This part hangs a landing leg and a payload rail under a drone's flat hub. Measured sideways from the aircraft's centre and down from the hub's underside, M3 bolts go up into tapped holes at 52 and 92 mm, 16 mm to either side of the leg's plane; the hub ends at 105 mm, a 10 mm rail runs fore and aft at 80 mm out and 12 mm down, and the leg, a 25 mm carbon tube, leans outward by 12 degrees on an axis that meets the underside at 102.5 mm, with its upper end 10.9 mm down that axis. A hard landing pushes up with 162 N at a skid 168 mm out, as far as 235 mm fore or aft of the leg's plane, the leg must be replaceable, and 6 are needed a year.

Three directions meet here: upright bolts, a level rail and a leaning leg. A block milled from 6061-T6 holds them in true relation, and six a year justify the extra set-ups.

The leg enters a 30 mm boss by 31 mm, up to a shoulder that takes the landing's push endwise. A 1.5 mm slit and two M3 pinch screws hold it, so a broken leg comes out. The rail is bonded in a 10.1 mm bore.

Landing levers the bracket about the hub's edge: 162 N x 63 mm = 10.2 N m, or 193 N on the inner pair of bolts if they act alone. The flange is 7 mm thick, and a lightening pocket of 30 x 22 mm leaves a 9 mm strip on each side. Where the flange deepens toward the rail, those strips see about 25 MPa. At a skid's end the push adds 38 N m fore and aft, or 530 N on each bolt of one side. The strip on that side then sees about 160 MPa, under the alloy's yield of about 275 MPa.

The part in build123d (millimetres):

```python
"""Leg bracket."""

import math
from build123d import *

ARM_Z = 340  # arm axes above the floor
TUBE_D = 25
M3_CLEAR = 3.4
SLIT = 1.5
COUNTERBORE_D = 6
PLATE_T = 2
HUB_GAP = 34
Z_FLOOR = ARM_Z - HUB_GAP / 2
Z_UNDER = Z_FLOOR - PLATE_T
ROOT_CLAMP_X = (52, 92)
ROOT_BOLT_Y = 16
SKID_X = 168
SKID_Z = 13
LEG_LEAN, STRUT_L, STRUT_FOOT = 12, 290, 14
LEG_AXIS_L = (Z_UNDER - SKID_Z) / math.cos(math.radians(LEG_LEAN))
LEG_TOP_X = SKID_X - (Z_UNDER - SKID_Z) * math.tan(math.radians(LEG_LEAN))
LEG_SEAT = LEG_AXIS_L - STRUT_FOOT - STRUT_L  # the strut's end below the bracket's top, along the leg
LEG_HEAD, LEG_BOSS_L, LEG_BOSS_D, LEG_EAR, LEG_EAR_W = 15, 42, 30, 22, 14
LEG_W, LEG_FLANGE_T, LEG_FLANGE_X = 40, 7, 47
LEG_SHOULDER, LEG_POCKET, LEG_POCKET_X, LEG_CORE = -3, (30, 22, 6.5), -33, 22  # lightening
LEG_SCREW_X, LEG_SCREW_Z = 18, (22, 35)
RAIL_X = 80
RAIL_Z = 309
RAIL_D = 10
UP = (Align.CENTER, Align.CENTER, Align.MIN)
DOWN = (Align.CENTER, Align.CENTER, Align.MAX)
CUT = Mode.SUBTRACT


def polar(radius, angle):
    return radius * math.cos(math.radians(angle)), radius * math.sin(math.radians(angle))


def on_leg(x, z):
    """A place of the hub's x, z plane in the leg bracket's, whose z runs up the leg from the hub's underside."""
    c, s = polar(1, LEG_LEAN)
    x, z = x - LEG_TOP_X, z - Z_UNDER
    return x * c + z * s, z * c - x * s


step_x = RAIL_X - 9
rise = math.tan(math.radians(LEG_LEAN))
step = on_leg(step_x, Z_UNDER - LEG_FLANGE_T)
with BuildPart() as bracket:
    with BuildSketch(Plane.XZ) as profile:
        Polygon(on_leg(LEG_FLANGE_X, Z_UNDER), on_leg(LEG_FLANGE_X, Z_UNDER - LEG_FLANGE_T), step, (step[0], -LEG_HEAD),
                (LEG_EAR, -LEG_HEAD), (LEG_EAR, -7), (12, -12 * rise), align=None)
        fillet([v for v in profile.vertices() if abs(v.X - step[0]) < 0.1 and v.Y > -LEG_HEAD + 1], 5.5)
        with Locations(on_leg(RAIL_X, RAIL_Z)):
            Circle((RAIL_D + 0.1) / 2, mode=CUT)
    extrude(amount=LEG_W / 2, both=True)
    with BuildSketch(Plane.XY.offset(-LEG_HEAD)) as boss:
        Circle(LEG_BOSS_D / 2)
        Rectangle(LEG_EAR, LEG_EAR_W, align=(Align.MIN, Align.CENTER))
        fillet([v for v in boss.vertices() if 5 < v.X < LEG_EAR - 1], 4.2)
    extrude(amount=LEG_HEAD - LEG_BOSS_L)
    with BuildSketch(Plane.XY.offset(-LEG_BOSS_L)) as plan:
        add(boss.sketch_local)
        with Locations((LEG_SHOULDER, 0)):
            Rectangle(RAIL_X, LEG_W + 2, align=(Align.MAX, Align.CENTER))
        fillet([v for v in plan.vertices() if abs(v.X - LEG_SHOULDER) < 0.1 and abs(v.Y) < LEG_W / 2], 4.2)
        with Locations((LEG_POCKET_X, 0)):
            RectangleRounded(*LEG_POCKET, mode=CUT)
        Circle(LEG_CORE / 2, mode=CUT)
    extrude(amount=2 * LEG_BOSS_L, mode=Mode.INTERSECT)
    with Locations((0, 0, -LEG_SEAT)):
        Cylinder(TUBE_D / 2, LEG_BOSS_L, align=DOWN, mode=CUT)
    with Locations((LEG_CORE / 2 - 1, 0, 0)):
        Box(LEG_EAR, SLIT, 3 * LEG_BOSS_L, align=(Align.MIN, Align.CENTER, Align.CENTER), mode=CUT)
    for diameter, way in ((M3_CLEAR, 1), (3, -1)):  # pinch screws: clear on one side, tapped on the other
        with BuildSketch(Plane.XZ), Locations(*[(LEG_SCREW_X, -z) for z in LEG_SCREW_Z]):
            Circle(diameter / 2)
        extrude(amount=way * LEG_W / 2, mode=CUT)
    for x in ROOT_CLAMP_X:  # its bolts go up into the hub's tapped holes
        u, w = on_leg(x, Z_UNDER - LEG_FLANGE_T)
        with Locations(*[Location((u, y, w), (0, LEG_LEAN, 0)) for y in (-ROOT_BOLT_Y, ROOT_BOLT_Y)]):
            Cylinder(M3_CLEAR / 2, LEG_HEAD, align=UP, mode=CUT)
            Cylinder(COUNTERBORE_D / 2, LEG_HEAD, align=DOWN, mode=CUT)

result = bracket.part
```
